This holds a rover's wheel motor and joins its gear housing to the leg.

Along the axle from the leg's outboard face, outboard positive, in mm:

- Leg: 12 thick, bore 70, six 5.5 holes on 90.
- Gear housing: 105 across, from +24; six M5 threads in line with the leg's, three M4 between them.
- Stator: 50 x 14, from −16 to −2, windings 4 longer each end; air gap 0.6.
- Rear bearing: 16 x 5, from −27 to −22, on a 0.9 wave washer.
- Front bearing's shield: 70 across, from +18; three M3 on 60.
- Brake: seat at −32, three M3 on 40.
- Brake cover: bore 50, rim at −26, four M3 on 62.
- Motor socket: M16 x 1.5, 9 long, at +11.
- Load: 510 N upward at +138; wheel torque 54 N·m.
- Dusty; eight a year.

An air gap of 0.6 mm sets the order of work. I turn the spigots first; then stator bore, rear bearing seat and shield recess follow in one chucking, so the rotor runs central. 6061-T6 is light and carries the stator's heat away.

The stator is bonded into a 50.05 mm bore against a shoulder, inside a wall 10 mm thick. The rear bearing slides in a 16.01 mm seat, so the washer can take up the shaft's growth.

A 69.96 mm spigot fills the leg's bore. Beside it, a 105 mm flange, 24 mm long, lets six M5 screws clamp leg, motor and gear housing in one stack. The load tips it with 510 × 0.138 = 70 N·m, or 4 × 70 / (6 × 0.09) = 520 N a screw. Three sunk M4 screws hold the drive together off the leg.

The socket screws into a flat between two M5 holes.

CAD program (CadQuery, mm):

```python
"""Motor housing. z runs outboard along the axle, and the leg's outboard face lies on z = 34."""

import math
import cadquery as cq

PITCH = {2.5: 0.45, 3: 0.5, 4: 0.7, 5: 0.8, 6: 1, 8: 1.25, 10: 1.5}
CLEAR = {2.5: 2.9, 3: 3.4, 4: 4.5, 5: 5.5, 6: 6.6, 8: 9}
SLIP = 0.04  # comes off a spigot

B688_OD, B688_W = 16, 5
WAVE_WASHER_H = 0.9
SOCKET_D = 16
SOCKET_PITCH = 1.5
SOCKET_TAIL = 9
STATOR_D = 50
STATOR_RIM = 1.6
BRAKE_PCD = 40
DRIVE_D = 105
DRIVE_PILOT, DRIVE_PCD = 70, 90
LEG_FACE = 34
LEG_T = 12
PORT_AT = 45
PORT_FLAT = 50
JOINT_Z = 58
BRAKE_Z = 2
COVER_Z = 8
COVER_BORE = 50
COVER_PCD = 62
MOTOR_FLOOR, STACK_Z = 12, 18
SHIELD_Z = 52
SHIELD_D = 70
SHIELD_PCD = 60
TIE_SINK = 7
REAR_BEARING_Z = MOTOR_FLOOR - B688_W
OUTSIDE = [
    (COVER_BORE - SLIP, COVER_Z),
    (DRIVE_PILOT - 1, LEG_FACE - LEG_T),
    (DRIVE_PILOT - SLIP, LEG_FACE),
    (DRIVE_D, JOINT_Z),
]
INSIDE = [
    (12, REAR_BEARING_Z - WAVE_WASHER_H),
    (B688_OD + 0.01, MOTOR_FLOOR),  # the rear bearing slides here on a wave washer; the front one locates the rotor
    (STATOR_D - STATOR_RIM, STACK_Z),
    (STATOR_D + 0.05, SHIELD_Z),
    (SHIELD_D, JOINT_Z),
]
EDGE = 0.4


def contour(start, steps, edge, outward):
    """The (radius, z) corners of a turned side. Corners that stand out are chamfered, and slight steps ramped; outward is 1 outside and -1 inside."""
    points, z = [], start
    for k, (d, end) in enumerate(steps):
        r = d / 2
        before = outward * (d - steps[k - 1][0]) / 2 if k else edge * 2
        after = outward * (d - steps[k + 1][0]) / 2 if k + 1 < len(steps) else edge * 2
        for at, rise, way in ((z, before, 1), (end, after, -1)):
            if rise <= 0:
                points.append((r, at))
                continue
            slight = rise < 0.6 and 0 <= k - way < len(steps)
            cut = rise if slight else min(edge, rise * 0.6)
            points += [(r - outward * cut, at), (r, at + way * max(cut, edge))][::way]
        z = end
    return [p for k, p in enumerate(points) if not k or math.dist(p, points[k - 1]) > 1e-6]


def core_depth(depth, pitch):
    """How deep a blind tapped hole is drilled."""
    return depth + 2.5 * pitch


def ring(pcd, count, z, first, d, depth):
    """Drills on a bolt circle."""
    return (
        cq.Workplane("XY", origin=(0, 0, z))
        .polarArray(pcd / 2, first, 360, count)
        .circle(d / 2)
        .extrude(depth)
    )


def port(d, depth):
    """A drill into the socket's seat."""
    return cq.Workplane("YZ", origin=(PORT_FLAT, 0, PORT_AT)).circle(d / 2).extrude(-depth)


profile = contour(BRAKE_Z, OUTSIDE, EDGE, 1) + contour(BRAKE_Z, INSIDE, EDGE, -1)[::-1]
body = cq.Workplane("XZ").polyline(profile).close().revolve(360, (0, 0, 0), (0, 1, 0))

# the socket's seat
body = body.cut(
    cq.Workplane("XY", origin=(PORT_FLAT, 0, 0)).box(DRIVE_D, DRIVE_D, JOINT_Z, centered=(False, True, False))
)

socket_depth = SOCKET_TAIL + 1.5
result = (
    body
    .cut(ring(DRIVE_PCD, 6, LEG_FACE, 30, CLEAR[5], JOINT_Z - LEG_FACE))
    .cut(ring(DRIVE_PCD, 3, LEG_FACE, 60, CLEAR[4], JOINT_Z - LEG_FACE))
    .cut(ring(DRIVE_PCD, 3, LEG_FACE, 60, 8, TIE_SINK))
    .cut(ring(COVER_PCD, 4, COVER_Z, 45, 3, 8))
    .cut(ring(COVER_PCD, 4, COVER_Z, 45, 3 - PITCH[3], core_depth(8, PITCH[3])))
    .cut(ring(BRAKE_PCD, 3, BRAKE_Z, 270, 3, MOTOR_FLOOR - BRAKE_Z))
    .cut(ring(SHIELD_PCD, 3, SHIELD_Z, 60, 3, -7))
    .cut(ring(SHIELD_PCD, 3, SHIELD_Z, 60, 3 - PITCH[3], -core_depth(7, PITCH[3])))
    .cut(port(SOCKET_D, socket_depth))
    .cut(port(SOCKET_D - SOCKET_PITCH, core_depth(socket_depth, SOCKET_PITCH)))
    .cut(port(8, PORT_FLAT - STATOR_D / 2 + 1))
)
```
